Design the ring that clamps a bicycle cassette onto its hub, tightened clockwise to 40 N m with a 12-spline tool 23.5 mm across. Heights count outward from the smallest sprocket's outer face: a slit steel washer, 29.5 mm bore, 36 mm outside and 0.15 mm thick, lies on it and must stay on the ring when removed; the hub ends at -1.6 mm and has an internal thread 30.5 mm by 24 to the inch. The sprocket's splined bore, 32.6 mm across its keys and 34.9 mm between them, leaves only the outer part of the washer supported. On the sprocket, between 37.2 and 40 mm diameter, stand thirty ratchet teeth 0.25 mm high, with a 2.5 mm ramp on the anticlockwise side and a 1.1 mm back, for the ring to catch on. The chain's rollers leave a circle of 41 mm free. The clamping force is 6 to 11 kN depending on grease, mass counts, and it is used outdoors; 30,000 a year.

Low mass and a high clamping force point to aluminium 7075-T6, turned from tube and anodised against the weather. The flange is 40 mm across, inside the chain's circle, and 2.5 mm thick, thinning to 1.4 mm at the rim.

The threaded stub is 6.3 mm long. The hub ends 1.75 mm under the flange, so 4.55 mm enters it, 0.7 mm of that being the lead. Behind the thread a relief of 29.1 mm, 1.6 mm long, gives the washer its place. The flange bends the stub there, so the bore is held to 24.2 mm, which leaves a 2.45 mm wall, and opens to 27 mm only at the mouth. Grease still brings the stress near yield, so over-tightening is the risk.

Twelve notches, 24 mm across, take the tool with 0.25 mm to spare a side. Thirty milled notches under the flange match the ratchet teeth, turned so that they lie against the teeth's backs.

The model, in FreeCAD:

```python
"""Lockring. z = 0 is the underside of its flange, 0.15 mm above the sprocket's outer face."""

from math import degrees
import FreeCAD as App
import Part
from FreeCAD import Vector

THREAD_D = 30.5
STUB_L, RELIEF_D, RELIEF_W, THREAD_LEAD = 6.3, 29.1, 1.6, 0.7
NECK_BORE, NECK_L, MOUTH_BORE = 24.2, 3, 27  # the bore stays narrow behind the relief, where the clamping force bends the wall
FLANGE_D, FLANGE_H, FLAT_D, RIM_H, EDGE_BREAK = 40, 2.5, 31, 1.4, 0.2
SOCKET_D, SOCKET_H = 22, 3
NOTCHES, NOTCH_D, NOTCH_W, NOTCH_R, FIRST_NOTCH = 12, 24, 2.5, 0.6, 18
SERRATIONS, SERRATION_BORE, SERRATION_H, SERRATION_RAMP, SERRATION_BACK, RUN_OUT = 30, 37.2, 0.25, 2.5, 1.1, 0.7
WASHER_T = 0.15
CATCH_ANGLE = degrees(SERRATION_BACK * WASHER_T / SERRATION_H / (FLANGE_D / 2))  # the notches lie against the backs of the teeth


def polygon_face(points):
    return Part.Face(Part.makePolygon(points + points[:1]))


def polar_array(shape, first_angle, count):
    return [
        shape.rotated(Vector(0, 0, 0), Vector(0, 0, 1), first_angle + i * 360 / count)
        for i in range(count)
    ]


def serration(run_out=0):
    """One ratchet tooth with its crest along +x; as a notch, it runs out at both ends."""
    inner, outer, over = SERRATION_BORE / 2, FLANGE_D / 2 + run_out, 2 * SERRATION_H
    length = polygon_face([
        Vector(x, -FLANGE_D / 2, z)
        for x, z in [(inner - run_out, 0), (outer, 0), (outer, over), (inner + run_out, over)]
    ]).extrude(Vector(0, FLANGE_D, 0))
    tooth = polygon_face([
        Vector(0, -SERRATION_BACK, 0), Vector(0, SERRATION_RAMP, 0), Vector(0, 0, SERRATION_H),
    ]).extrude(Vector(FLANGE_D, 0, 0))
    return tooth.common(length)


def tool_notches():
    notch = Part.makeBox(NOTCH_D / 4, NOTCH_W, 2 * FLANGE_H, Vector(NOTCH_D / 4, -NOTCH_W / 2, -FLANGE_H))
    upright = [e for e in notch.Edges if e.BoundBox.ZLength > FLANGE_H]
    return polar_array(notch.makeFillet(NOTCH_R, upright), FIRST_NOTCH, NOTCHES)


serrations = polar_array(serration(RUN_OUT), CATCH_ANGLE, SERRATIONS)
rim, thread, step = FLANGE_D / 2, THREAD_D / 2, FLANGE_H - SOCKET_H
profile = polygon_face([
    Vector(x, 0, z)
    for x, z in [
        (SOCKET_D / 2, step), (NECK_BORE / 2, step), (NECK_BORE / 2, -NECK_L), (MOUTH_BORE / 2, -STUB_L), (thread - THREAD_LEAD, -STUB_L),
        (thread, THREAD_LEAD - STUB_L), (thread, -RELIEF_W), (RELIEF_D / 2, -RELIEF_W), (RELIEF_D / 2, 0), (rim - EDGE_BREAK, 0),
        (rim, EDGE_BREAK), (rim, RIM_H), (FLAT_D / 2, FLANGE_H), (SOCKET_D / 2, FLANGE_H),
    ]
])
ring = profile.revolve(Vector(0, 0, 0), Vector(0, 0, 1), 360)
result = ring.cut(tool_notches()).cut(serrations).removeSplitter()
Part.show(result)
```
